A small delivery robot has two drive motors end to end across its steel floor pan, and they need a slot in that pan. This part closes the slot from below. Datum: underside of the pan, on the axle line.

- Slot: 56 mm wide (y = ±28), running across the robot between two wheel openings that begin at x = ±160.
- Motors: 45 mm in diameter, centre 25 mm above the datum. On their suspension they sink until the centre is 19.8 mm above it.
- The arms that carry the motors start at x = ±162 and dip up to 3 mm below the datum.
- A tag reader hangs under the pan from y = 43 forwards.
- The ground is 35 mm below; keep at least 20 mm free.
- Keeps out mop water and crumbs; carries no load.
- The robot travels along y, over floors where cutlery gets dropped.
- 300 a year.

At full droop the motor's underside is 19.8 - 22.5 = 2.7 mm below the pan, so a flat lid would be hit. The lid has to be a dish. At 9 mm deep outside it leaves 5.4 mm under the sunken motor and 26 mm above the ground.

It carries nothing, so 0.91 mm sheet is enough. S235 lets it be spot welded to the steel pan and painted with it, which needs no screws or seal. Laser cutting and four bends make it without tooling.

The flanks slope at 45 degrees and face the direction of travel, so a fork on the floor is pushed under instead of catching on a step. The 12 mm flanges give room for the spot welds and end at y = 40, short of the tag reader. The length of 316 mm stops 4 mm before the moving arms. The ends stay open toward the wheel openings.

CAD program (CadQuery, mm):

```python
"""Motor trough."""

import cadquery as cq

THIN_T = 0.91
BEND_R = 1.6
MOTOR_SLOT_W = 56
TROUGH_L, TROUGH_H, TROUGH_FLANGE = 316, 9, 12  # closes the floor under the motors
Z = cq.Vector(0, 0, 1)


def folded(plane, path, t, r):
    """The section of a bent sheet: one face follows the path, and the metal lies to its left. r is the inside radius."""
    points = [cq.Vector(*p) for p in path]
    lefts = [Z.cross(b - a).normalized() for a, b in zip(points, points[1:])]
    section = cq.Workplane(plane).moveTo(points[0].x, points[0].y)
    # out along the path, then back along the other face
    for depth, k, step in ((0, -1, 1), (t, 0, -1)):
        bends = []
        for corner, a, b in zip(points[1:], lefts, lefts[1:]):
            inward = r + t if a.cross(b).z > 0 else -r
            centre = corner + (a + b) * (inward / (1 + a.dot(b)))
            bends.append([centre + way * (depth - inward) for way in (a, (a + b).normalized(), b)])
        for bend in bends[::step]:
            start, middle, end = bend[::step]
            section = section.lineTo(start.x, start.y).threePointArc(middle, end)
        for d in (depth, t - depth):
            end = points[k] + lefts[k] * d
            section = section.lineTo(end.x, end.y)
    return section.close()


w, rise = MOTOR_SLOT_W / 2, TROUGH_H - THIN_T
half = [(w + TROUGH_FLANGE, 0), (w, 0), (w - rise, -rise)]  # flanks at 45 degrees
path = half + [(-y, z) for y, z in half[::-1]]

result = folded("YZ", path, THIN_T, BEND_R).extrude(TROUGH_L / 2, both=True)
```
